Design the gripping skin of a prosthetic fingertip, which should look like a finger with a nail and press on objects with up to 7 N about 35 mm from its root. It covers a stiff oval core that starts at a 15.2 mm round flange, measures 12.6 × 12 mm there, bends toward the gripping side and ends 40.5 mm from the flange; two 3 mm holes cross the core 27 and 34 mm from the flange, and a screw with a 3 mm head, 3 mm from the flange, must stay reachable from the gripping side. The core is nylon, the skin must not peel off it in use, and 100 are needed a year, the same for all digits.

Grip on smooth objects asks for a soft skin that can't slide off its core. Two-part silicone is cast round the primed core and cures at room temperature, so the nylon sees no heat. It also fills the two cross holes, which lock it mechanically if the bond fails. One mould, parted along the finger's middle plane, serves 100 tips a year.

The skin is thickest where it works: about 4 mm under the pad and 4.5 mm at the end. It is about 2 mm over the back of the bend and 1.2 mm at the flange, where it is 15 mm across and so stays just inside the flange's edge.

A core pin in the mould leaves a 3.3 mm well over the screw, enough for its head and a key. The nail is a field of 12 × 9 mm raised by 0.4 mm, and a crease about 0.8 mm deep marks the fold under the bend.

The model, in build123d:

```python
"""Soft tip. X runs to the fingertip, with the flange's face at X = 12.5, and Y to the gripping side."""

import math
from collections import namedtuple
from functools import cache
from build123d import *

X = Vector(1, 0, 0)
Y = Vector(0, 1, 0)
LINK_D = 14
TIP_SCREW_AT = (15.5, 4.6, 0)
TIP_ROWS = [(12.5, -7.5, 7.5, 7.5), (17, -7.2, 7.3, 7.2), (23, -6.7, 7, 7.2), (29, -6.8, 7, 7.6), (35, -7, 7.4, 8), (41, -4.9, 9, 7.9),
            (47, -2.7, 10.8, 7.8), (51, -1.1, 11.3, 7.1), (54, 0.5, 11, 5.8), (56, 2.1, 10, 4.2), (57.1, 3.7, 8.6, 2.6), (57.5, 5.2, 7.2, 1.1)]
BONE_ROWS = [(12.5, -6.3, 6.3, 6), (17, -5.9, 5.9, 5.6), (24, -5.2, 5, 5.2), (34, -5, 4.8, 5.2), (42, -2.7, 5.8, 4.8),
             (48, -0.2, 7, 4.4), (52, 2.4, 7, 2.8), (53, 4, 6, 1.2)]
BONE_KEYS, BONE_KEY_D = ((39.5, 0.8), (46.5, 2.9)), 3  # cross holes that the skin fills
NAIL_X = 48
NAIL_L = 12
NAIL_W = 9
NAIL_RISE = 0.4
CREASE_AT, CREASE_R, CREASE_W = (33, -2.5), 8.8, 4  # the fold under the tip's fixed bend: centre and radius of its root, width of its V
STUD_D = 12.7
STUD_PITCH = 1.27
SWING_NOSE_D = 6
SWING_NOSE_PITCH = 0.5
LEAD_D = 4
LEAD_PITCH = 0.7
PITCH = {1.6: 0.35, 2: 0.4, 2.5: 0.45, 3: 0.5, LEAD_D: LEAD_PITCH, SWING_NOSE_D: SWING_NOSE_PITCH, STUD_D: STUD_PITCH}
TAP_DRILL = {1.6: 1.25, 2: 1.6, 2.5: 2.05, 3: 2.5, LEAD_D: 3.3, SWING_NOSE_D: 5.5, STUD_D: 11.5}
CAP_HEAD = {1.6: (3, 1.5), 2: (3.8, 1.5), 2.5: (4.5, 2), 3: (5.5, 2.5)}


def polar(r, degrees, z=0):
    return Vector(r * math.cos(math.radians(degrees)), r * math.sin(math.radians(degrees)), z)


def across(y):
    """The sketch plane at that y, with x and z as its coordinates."""
    return Plane.XZ.offset(-y)


Bore = namedtuple("Bore", "kind at along d depth through", defaults=[False])
POINT = 0.3
PILOT_UNDER = 0.2
PILOT_PAST = 0.6
TAP_PAST = 2


def hole_steps(hole):
    """Diameter and depth of each step of a hole, from its mouth."""
    if hole.kind == "tapped" and not hole.through:
        return [(hole.d, hole.depth), (TAP_DRILL[hole.d], hole.depth + TAP_PAST * PITCH[hole.d])]
    if hole.kind == "reamed" and not hole.through:
        return [(hole.d, hole.depth), (round(hole.d - PILOT_UNDER, 1), hole.depth + PILOT_PAST)]
    return [(hole.d, hole.depth)]


def drill(holes):
    for hole in holes:
        mouth = Plane(hole.at, z_dir=hole.along)
        if hole.kind == "sunk":
            add(Solid.make_cone(hole.d / 2, 0, hole.d / 2, mouth), mode=Mode.SUBTRACT)
            continue
        for d, depth in hole_steps(hole):
            add(Solid.make_cylinder(d / 2, depth, mouth), mode=Mode.SUBTRACT)
        if hole.kind != "bored" and not hole.through:
            add(Solid.make_cone(d / 2, 0, POINT * d, mouth.offset(depth)), mode=Mode.SUBTRACT)


TIP_WELL = Bore("bored", TIP_SCREW_AT, Y, CAP_HEAD[1.6][0] + 0.3, LINK_D)


def finger_form(rows):
    """A smooth fingertip through oval sections."""
    with BuildPart() as form:
        for x, back, pad, half in rows:
            with BuildSketch(Plane((x, (back + pad) / 2, 0), Y, X)):
                with BuildLine():
                    Spline([(polar((pad - back) / 2, a).X, polar(half, a).Y) for a in range(0, 360, 20)], periodic=True)
                make_face()
        loft()
    return form.part


@cache
def bone_core():
    with BuildPart() as part:
        add(finger_form(BONE_ROWS))
        with Locations(*BONE_KEYS):
            Cylinder(BONE_KEY_D / 2, LINK_D, mode=Mode.SUBTRACT)
    return part.part


@cache
def tip_skin():
    form = finger_form(TIP_ROWS)
    with BuildPart() as part:
        with BuildSketch(across(-LINK_D)):
            with Locations((NAIL_X, 0)):
                RectangleRounded(NAIL_L, NAIL_W, 4)
        extrude(amount=LINK_D + 4, dir=Y)
        add(Pos(0, -NAIL_RISE, 0) * form, mode=Mode.INTERSECT)
        add(form)
        with BuildSketch(Plane((*CREASE_AT, 0))):
            with Locations((0, CREASE_R)):
                Polygon((0, 0), (CREASE_W / 2, CREASE_W / 2), (-CREASE_W / 2, CREASE_W / 2), align=None)
        revolve(axis=Axis((*CREASE_AT, 0), X), mode=Mode.SUBTRACT)
    return part.part


with BuildPart() as part:
    add(tip_skin())
    add(bone_core(), mode=Mode.SUBTRACT)
    drill([TIP_WELL])

result = part.part
```
